A stacker's two forks are welded to the front of this upright plate, and two roller arms and a 25 mm doubler to its back. Heights are from the forks' top, widths from the middle. The forks are 180 wide and 55 deep, centred at ±190; each brings 6.9 kN, 615 mm ahead of the plate. When they are down, the chassis legs, 110 wide on the same centres, reach up to -10 and must pass the plate. A pallet camera behind it, centred at height 37, looks through with lenses across ±34 and has M5 screws at ±54. Each fork has an M18 sensor at height 58 and a hinge above it, with M6 screws at 122, 40 to each side. A junction box has M5 screws at -88, heights 85 and 171. Pallets are 800 wide. 200 a year.

Each fork twists the plate with 6.9 kN x 0.615 m = 4.2 kN m. I take 25 mm S355, laser-cut, and rely on the doubler behind it where the plate is cut away for the legs.

Those two gaps are 124 wide, 7 clear of the leg on each side. They end at height -8, level with the underside of the fork's 8 mm top sheet and 2 above the leg. Between and outside the gaps the plate runs down to -55, as deep as the fork, so the fork's sides have metal to be welded to. The gaps' upper corners have a radius of 5, because a crack can start at a square corner as the forks load and unload the plate. The radius ends 2 short of the leg's side, so the leg still passes.

It is 776 wide, 12 inside the pallet's edge each side, and rises to 242, with stepped shoulders at 185. The camera gets one window of 86 x 50 with corners of 5. Threads for sensors, hinges, camera and box are cut in the plate itself. A slot of 66 x 18 lies above each hinge.

CAD program (OpenSCAD, mm):

```openscad
// B carriage plate. The forks' top, from which heights are given, lies at y = 702 (B_FORK_Z); the plate's back is at z = 0.

$fn = 96;

SENSOR_THREAD = 18;
UNIT_INSET = 7;
BOX_SIZE = [54, 100, 85];
B_RISE = 204;
B_PLATE_T = 25;
B_PLATE_Y = 388;
B_PLATE_Z = [647, 887, 944];
B_FORK_Y = 190;
B_FORK_W = 180;
B_FORK_T = 8;
B_FORK_Z = 90 + 3 * B_RISE;
B_RIB_T = 20;
B_RIB_Y = B_FORK_W / 2 - B_FORK_T - B_RIB_T;
B_CAMERA_Z = 739;
B_FLAP_SENSOR_Z = 760;
B_BOX_AT = [-88, 830];
FLAP_Z = 848;
HINGE_SCREWS = [[-40, -24], [40, -24]];

low = B_PLATE_Z[0];
shoulder = B_PLATE_Z[1];
top = B_PLATE_Z[2];
gap = B_RIB_Y;
under = B_FORK_Z - B_FORK_T;

module rectangle(x0, x1, y0, y1, radius = 0) {
    translate([x0 + radius, y0 + radius])
        offset(r = radius)
            square([x1 - x0 - 2 * radius, y1 - y0 - 2 * radius]);
}

module drill(points, diameter) {
    for (p = points)
        translate(p) circle(d = diameter);
}

module slot(at, length, width) {
    translate(at)
        hull()
            for (s = [-1, 1])
                translate([s * (length - width) / 2, 0]) circle(d = width);
}

module outline() {
    difference() {
        union() {
            rectangle(-B_PLATE_Y, B_PLATE_Y, low, shoulder);
            rectangle(-B_PLATE_Y + 24, B_PLATE_Y - 24, low, top, 5);
        }
        // the radii end 2 beside the leg
        for (y = [B_FORK_Y, -B_FORK_Y])
            rectangle(y - gap, y + gap, low - 20, under, 5);
    }
}

linear_extrude(B_PLATE_T)
    difference() {
        outline();
        rectangle(-43, 43, B_CAMERA_Z - 25, B_CAMERA_Z + 25, 5);
        drill([for (s = [1, -1]) [s * 54, B_CAMERA_Z]], 5);
        drill([for (s = [1, -1]) B_BOX_AT + [0, s * (BOX_SIZE[1] / 2 - UNIT_INSET)]], 5);
        for (y = [B_FORK_Y, -B_FORK_Y]) {
            slot([y, 886], 66, 18);  // as narrow as the laser cuts this plate
            drill([for (p = HINGE_SCREWS) [y, FLAP_Z] + p], 6);
            drill([[y, B_FLAP_SENSOR_Z]], SENSOR_THREAD);
        }
    }
```
